Where a lifting carriage hangs on its chain, a lug passes the pull into the frame; 50 are needed a year. Take the chain's centreline as datum. The chain is 22 mm wide, measured square to the carriage's side plate, and 16 mm deep, and runs upright through the lug; it must go in from the side away from that plate. Two M10 bolts, 19 mm either side of the chain, pull up on the lug's underside. The side plate's face is 168 mm away. An upright rib, square to it, has its face 29 mm from the centreline and ends 61 mm short of the chain. A switch's tab, 5 x 30 mm, stands on top, 36 mm from the chain toward the side plate and 19 mm to the side away from the rib. If the other chain goes slack, this lug carries 6.76 kN.

The lug is a cantilever, so the lever decides it. Held at the side plate alone, 6,760 N x 168 mm on a section 69 wide and 20 thick would give 247 MPa, more than S235 bears. Welded along the rib as well, the free length is 61 mm and the stress 90 MPa.

It is laser cut from 20 mm plate, and its two bolt holes are then drilled, for only 3.5 mm of metal parts each from the slot. The end is a fork: a slot 20 mm wide and open outward, which gives the chain 2 mm either side and lets it in without being parted. The two 11 mm holes stand in the prongs, so the bolts pull evenly about the chain. On the side without a rib the plate reaches 40 mm from the centreline, which leaves a broad prong and a seat for the switch's tab.

The model, in FreeCAD:

```python
"""Chain lug. A fork round the lift chain; the fork rests on the heads of the two M10 bolts."""

import math
import FreeCAD as App
import Part
from FreeCAD import Vector

CLEAR = {4: 4.5, 5: 5.5, 6: 6.6, 8: 9, 10: 11, 12: 13.5, 14: 16, 16: 17.5}  # screw: its clearance hole
CHAIN_PITCH = 19.05
CHAIN_H = 16
CHAIN_W = 22
HOIST_TEETH = 21
HOIST_R = CHAIN_PITCH / 2 / math.sin(math.pi / HOIST_TEETH)
LARGE_ROLLER = (52, 24, 20, 41, 21)
COL_W = 446
COL_T = 5
COL_SIDE = COL_W / 2 - COL_T
GUIDE_X = 15
GUIDE_T = 25
GUIDE_FACE = COL_SIDE - GUIDE_T
CHAIN_Y = 1006
LIFT_RUN_X = GUIDE_X + 2 * HOIST_R
CHEEK_Y = 838
BLOCK_W = 50
BLOCK_T = 20
BLOCK_X = GUIDE_FACE - LARGE_ROLLER[0] / 2
CHAIN_LUG_T = 20
HANGERS = 38


def both(length):
    return -length / 2, length / 2


def block(x, y, z):
    return Part.makeBox(x[1] - x[0], y[1] - y[0], z[1] - z[0], Vector(x[0], y[0], z[0]))


part = block((-40, BLOCK_X + BLOCK_W / 2 - BLOCK_T - LIFT_RUN_X), (CHEEK_Y - CHAIN_Y, 18), both(CHAIN_LUG_T))

slot = block(both(CHAIN_H + 4), (-CHAIN_W / 2 - 3, 30), both(CHAIN_LUG_T))
slot = slot.makeFillet(2, [e for e in slot.Edges if e.BoundBox.ZLength > CHAIN_LUG_T / 2])
part = part.cut(slot)

for x in both(HANGERS):
    part = part.cut(Part.makeCylinder(CLEAR[10] / 2, CHAIN_LUG_T + 2, Vector(x, 0, -CHAIN_LUG_T / 2 - 1)))

result = part.removeSplitter()
Part.show(result)
```
